A camera on a rover pans on a servo's disc horn, 24 mm across, which has M2 threads at 8.5 mm radius. Between the horn and the camera's stem a post is needed. The stem's foot is 10 mm square, with a socket of 5.4 mm square and 12.5 mm deep, and an M2 screw enters it from one side, 3.5 mm above its mouth.

Around the horn lies a plate with a 26 mm hole, its top 3.5 mm above the horn's face. The camera's leads hang 9 mm below the stem's foot and must stay clear of that plate while panning. Allow for a knock of 10 N at the tilt axis, 31 mm above the socket's mouth. One post a year, for outdoor use in dry weather.

The leads need 3.5 + 9 = 12.5 mm above the horn. A shoulder at 18.5 mm leaves them 6 mm to spare. Below, a flange of 24 mm matches the horn and turns in the plate's hole with 1 mm all round. Two 2.4 mm holes take the M2 screws, whose heads just clear the foot of the 10 mm shank.

The top is a tenon 5 mm square and 12 mm long, which keeps the camera from twisting on the post. The M2 thread runs across it at 3.5 mm. There a 10 N knock gives 10 × 27.5 = 275 N mm on about 12.5 mm³, or 22 MPa. That is little for 6061 but too near the limit for a print that could part between its layers.

The post is turned from bar in one piece, with the tenon milled square afterwards. White powder coat fits within the socket's 0.2 mm of play a side.

The part in build123d (millimetres):

```python
"""Mast post."""

from build123d import *

M2, M2_5, M3, M4 = 2, 2.5, 3, 4
CLEAR = {M2: 2.4, M2_5: 2.9, M3: 3.4, M4: 4.5}
HORN_D = 24
HORN_HOLE_R = 8.5
POST_D, POST_H, POST_FLANGE = 10, 18.5, 2.5
TENON, TENON_D, TENON_H, TENON_SCREW = 5, 6.5, 12, 3.5


def half_section(*outline):
    """The half section (radius, z) of a turned piece."""
    with BuildSketch(Plane.XZ) as section:
        Polygon(*outline, align=None)
    return section.sketch


POST_L = POST_H + TENON_H
POST_OUTLINE = [(0, 0), (HORN_D / 2, 0), (HORN_D / 2, POST_FLANGE), (POST_D / 2 + 1, POST_FLANGE), (POST_D / 2, POST_FLANGE + 1), (POST_D / 2, POST_H), (TENON_D / 2, POST_H),
                (TENON_D / 2, POST_L - 1), (TENON_D / 2 - 1, POST_L), (0, POST_L)]

with BuildPart() as post:
    revolve(half_section(*POST_OUTLINE), Axis.Z)
    with BuildSketch(Plane.XY.offset(POST_H)):
        Circle(POST_D / 2)
        Rectangle(TENON, TENON, mode=Mode.SUBTRACT)
    extrude(amount=TENON_H, mode=Mode.SUBTRACT)
    with PolarLocations(HORN_HOLE_R, 2):
        Hole(CLEAR[M2] / 2)
    with Locations(Plane.YZ * Pos(0, POST_H + TENON_SCREW)):
        Hole(M2 / 2)

result = post.part
```
